A motor-driven screw pushes a carriage along a hollow beam. This part holds the screw's thrust bearing at the beam's end. The datum is the screw axis.

- Bearing: 8 × 22 × 11 mm, double-row angular contact; its inner ring is 12.5 mm outside and must turn free.
- Beam: end face 64 mm wide, with M5 threads 26 mm to each side of the axis.
- Motor plate: flat, on the face away from the beam, with a 17 mm hole on the axis; the same two screws hold it.
- A rubber buffer ring, 28 mm outside and 18 mm inside, is glued to the beam-side face.
- A chassis plate lies 18 mm below the axis.
- Thrust: 670 N in both directions.
- Indoors, under a cover. Yearly need: 1,200.

Thrust comes both ways, so the bearing's outer ring must be trapped. I bore a 22 mm seat, 11 mm deep, from the outer face of a 14 mm block. The ring sits flush, held between a 3 mm shoulder and the motor plate, without a retaining ring.

The shoulder's bore is 17 mm. It clears the 12.5 mm inner ring and leaves a bearing area of 153 mm², so 670 N presses with 4.4 MPa. It also leaves the full face of the buffer ring supported.

The block is 64 mm wide like the beam and 35 mm high, which keeps it 0.5 mm off the chassis plate. Two 5.5 mm holes, 52 mm apart, pass the M5 screws.

It is milled from 6061 flat bar. The seat needs an accurate bore and a square shoulder, which a laser-cut plate doesn't give, and aluminium cuts quickly. A 0.4 mm chamfer leads the bearing in.

The model, in CadQuery:

```python
"""Bearing block."""

import cadquery as cq

CLEAR = {3: 3.4, 4: 4.5, 5: 5.5, 6: 6.6}  # clearance holes
PORT_Y = 26
BLOCK_T, BLOCK_W, BLOCK_H, BEARING_D, BEARING_W, BLOCK_BORE = 14, 64, 35, 22, 11, 17


result = (
    cq.Workplane("XY")
    .box(BLOCK_W, BLOCK_H, BLOCK_T, centered=(True, True, False))
    .faces(">Z")
    .workplane()
    .pushPoints([(-PORT_Y, 0), (PORT_Y, 0)])
    .hole(CLEAR[5])
    .faces(">Z")
    .workplane()
    .cboreHole(BLOCK_BORE, BEARING_D, BEARING_W)  # seat of a 30/8 bearing
    .faces(">Z")
    .edges(cq.selectors.RadiusNthSelector(-1))
    .chamfer(0.4)
)
```
